Design the leg-side cover of a knee brace's drive. Heights are from the gear case's underside, positive away from the leg. The case is a 52 mm wide slot shape between the knee axis and the motor axis, 113 mm above it. The outer cover's rim lies at +27.5 mm; its outline is 28 mm in radius round the knee and 58 mm round the motor, straight in front and hollow (140 mm radius) behind. A locating lip 2 mm high hangs from it, 1.9 mm inside that outline. Round the knee, from the axis's level in front to 33 mm above it behind, rim and lip are cut away for the calf arm, whose underside swings past at +28 mm. A thigh shell's disc, 60 mm in radius about the motor axis, is screwed flat to the underside. A sensor board and its socket hang 3.9 mm below the case at the knee. Two M3 threads lie in the underside, 22 mm above the knee and 12 mm either side. Skin lies 9.5 mm below the case, so no warm metal may stand proud. Five a year.

It's a cover with no structural load, so I keep it thin: 1.6 mm of sintered PA12, which prints the long curved outline without a mould. The wall follows the outer cover's rim, so the two meet in one line, and the lip fits inside with 0.3 mm to spare. Round the knee, where the outer cover is open, the calf arm swings 0.5 mm above my wall, so the wall must not be made higher. It also clears the case by 0.4 mm round the knee, but by only 0.2 mm on the hollow side, 8 mm above the knee axis. A print can be out by more than that, so try it on the case and sand the inside there if it rubs.

Over the thigh shell's disc I cut the floor and lower wall away to a 60.3 mm radius, because the disc closes that area itself. What remains is a skirt round the motor and a shallow dish under the knee. The dish ends 6 mm below the case and clears the sensor's socket by 0.5 mm. Its outer edge is rounded to 2.5 mm on the leg side.

Two 10 mm posts stand on the case. Their countersunk screws lie 2 mm below the surface, away from the skin.

CAD program (FreeCAD, mm):

```python
"""Drive tray. The origin is on the knee axis, 25 mm above the gear case's underside; x points to the front, y from the knee to the motor and z away from the leg."""

import math
import FreeCAD as App
import Part
from FreeCAD import Vector

TRAIN_MODULE = 1.25
IDLER_TEETH = 33
KNEE_TEETH = 36
PINION_CENTRES = 28.5
IDLERS_Y = [TRAIN_MODULE * (KNEE_TEETH + k * IDLER_TEETH) / 2 for k in (1, 3)]
CENTRES = IDLERS_Y[1] + PINION_CENTRES  # knee to actuator
CLEAR = {2: 2.2, 2.5: 2.7, 3: 3.4, 4: 4.5, 6: 6.6}
SINK = {3: 6.8, 4: 9}  # countersinks for ISO 10642
PRINT_GAP = 0.3
CASE_AT = -25
HOUSING_R = 58
BOSS_R = 28
NECK_R = 140
HOUSING_SEAM = 2.5
TRAY_AT = -31
TRAY_WALL = 1.6
TRAY_SCREWS = [(-12, 22), (12, 22)]
TRAY_RECESS, TRAY_POST_D = 2, 10  # its screws lie sunk, so that no warm metal meets the knee
DISC_R = 60


def polar(r, angle):
    return r * math.cos(math.radians(angle)), r * math.sin(math.radians(angle))


def pear(inset=0):
    """The outline of the drive housing, round the knee and the actuator: straight in front, hollow behind."""
    small, large, neck = BOSS_R - inset, HOUSING_R - inset, NECK_R + inset
    lean = math.degrees(math.asin((HOUSING_R - BOSS_R) / CENTRES))
    y = ((NECK_R + BOSS_R) ** 2 - (NECK_R + HOUSING_R) ** 2 + CENTRES**2) / (2 * CENTRES)
    hollow, top = Vector(-math.sqrt((NECK_R + BOSS_R) ** 2 - y * y), y, 0), Vector(0, CENTRES, 0)
    a, b = Vector(*polar(small, -lean), 0), top + Vector(*polar(large, -lean), 0)
    c, d = top + (hollow - top).normalize() * large, Vector(hollow).normalize() * small
    waist = hollow + ((c + d) * 0.5 - hollow).normalize() * neck
    outline = Part.Wire([
        Part.LineSegment(a, b).toShape(),
        Part.Arc(b, Vector(0, CENTRES + large, 0), c).toShape(),
        Part.Arc(c, waist, d).toShape(),
        Part.Arc(d, Vector(0, -small, 0), a).toShape(),
    ])
    return Part.Face(outline)


def lifted(sketch, z):
    return sketch.translated(Vector(0, 0, z))


ACTUATOR_AXIS = (0, CENTRES)

floor = TRAY_AT + TRAY_WALL
part = lifted(pear(), TRAY_AT).extrude(Vector(0, 0, HOUSING_SEAM - TRAY_AT))
part = part.makeFillet(2.5, [e for e in part.Edges if abs(e.CenterOfMass.z - TRAY_AT) < 1e-4])
part = part.cut(lifted(pear(TRAY_WALL), floor).extrude(Vector(0, 0, HOUSING_SEAM - floor)))
part = part.cut(Part.makeCylinder(DISC_R + PRINT_GAP, CASE_AT - TRAY_AT, Vector(*ACTUATOR_AXIS, TRAY_AT)))
for x, y in TRAY_SCREWS:
    part = part.fuse(Part.makeCylinder(TRAY_POST_D / 2, CASE_AT - floor, Vector(x, y, floor)))
part = part.removeSplitter()

hole_r, sink_r = CLEAR[3] / 2, SINK[3] / 2
for x, y in TRAY_SCREWS:
    part = part.cut(Part.makeCylinder(sink_r, TRAY_RECESS, Vector(x, y, TRAY_AT)))
    part = part.cut(Part.makeCone(sink_r, hole_r, sink_r - hole_r, Vector(x, y, TRAY_AT + TRAY_RECESS)))
    part = part.cut(Part.makeCylinder(hole_r, CASE_AT - TRAY_AT, Vector(x, y, TRAY_AT)))

result = part.removeSplitter()
Part.show(result)
```
